The platform of a cargo drone that stands on four legs. It joins the flying half to the legs. Datum: the platform's centre, x across, y lengthwise.

- Leg sockets below at x ±135, y ±180: 40 mm square flanges, M4 bolts on a 30 mm square.
- Arm supports above, on the four diagonals, 162 mm from the centre: M4 bolts ±21 mm along the arm and ±22.5 mm across.
- Battery strap brackets below at x ±50, y ±163: M3 bolts ±18 mm in x.
- Leads with plugs on, needing a 12 mm lined way, enter the leg at x -135, y 180.
- Propellers of 229 mm radius turn 70 mm below, centred at ±350, ±350. Don't cover them.
- Hard landing: about 250 N up from each of two legs.
- Insulated battery leads run over one edge and may chafe. Dry weather.
- 20 a year.

Everything bolts to one flat face or the other, so a flat plate does the job, and at twenty a year it can be routed and drilled with no tooling. I choose 3 mm phenolic laminate: it is light, and it doesn't conduct if a battery lead chafes on it.

The outline is 310 x 400 mm, which ends flush with the socket flanges. Its corners stay 17 mm outside the propeller discs in plan, so no part of the plate blocks their air.

M4 holes are 4.5 mm and M3 holes 3.4 mm, enough play to line up four sockets and four arm supports. The hole over the wired leg is 14 mm and takes a grommet with a 12 mm bore. Twelve further 3.4 mm holes are spare.

Landing force enters at the legs and leaves mainly at the arm supports, about 69 mm away, so it bends the plate between them. That bending is the plate's weak point, and I want a drop test before release.

The part in OpenSCAD (millimetres):

```openscad
// Platform.

$fn = 96;

PLATE_W = 310;
PLATE_L = 400;
PLATE_T = 3;
PLATE_CORNER = 3;
CLEAR3 = 3.4;
CLEAR4 = 4.5;
ARM_ANGLES = [45, 135, 225, 315];
QUADRANTS = [[1, 1], [-1, 1], [-1, -1], [1, -1]];
LEG_X = 135;
LEG_Y = 180;
SOCKET_PITCH = 30;
GROMMET_HOLE = 14;
PLATFORM_SPARE = concat(
    [for (x = [-29, 29], y = [-191, -113, 113, 191]) [x, y]],
    [for (x = [110, 146], y = [-22, 22]) [x, y]]
);
BLOCK_R = 162;
BLOCK_BOLTS = [for (q = QUADRANTS) [21 * q[0], 22.5 * q[1]]];
STRAP_X = 50;
STRAP_Y = 163;
BRACKET_PITCH = 36;

// A point in plan, turned about the origin.
function turned(point, angle) = [
    point[0] * cos(angle) - point[1] * sin(angle),
    point[0] * sin(angle) + point[1] * cos(angle)
];

function mirrored(point) = [for (q = QUADRANTS) [point[0] * q[0], point[1] * q[1]]];

LEGS = mirrored([LEG_X, LEG_Y]);
SOCKET_HOLES = mirrored([SOCKET_PITCH / 2, SOCKET_PITCH / 2]);
LEG_BOLTS = [for (leg = LEGS, hole = SOCKET_HOLES) leg + hole];
ROOT_BOLTS = [for (a = ARM_ANGLES, bolt = BLOCK_BOLTS) turned([BLOCK_R, 0] + bolt, a)];
BRACKETS = mirrored([STRAP_X, STRAP_Y]);
BRACKET_BOLTS = [for (p = BRACKETS, side = [-1, 1]) p + [side * BRACKET_PITCH / 2, 0]];
CABLE_LEG = LEGS[1];

module rounded_rectangle(width, length, radius) {
    offset(r = radius)
        square([width - 2 * radius, length - 2 * radius], center = true);
}

module holes(points, d) {
    for (p = points)
        translate(p)
            circle(d = d);
}

linear_extrude(height = PLATE_T)
    difference() {
        rounded_rectangle(PLATE_W, PLATE_L, PLATE_CORNER);
        holes(concat(LEG_BOLTS, ROOT_BOLTS), CLEAR4);
        holes(concat(BRACKET_BOLTS, PLATFORM_SPARE), CLEAR3);
        holes([CABLE_LEG], GROMMET_HOLE);
    }
```
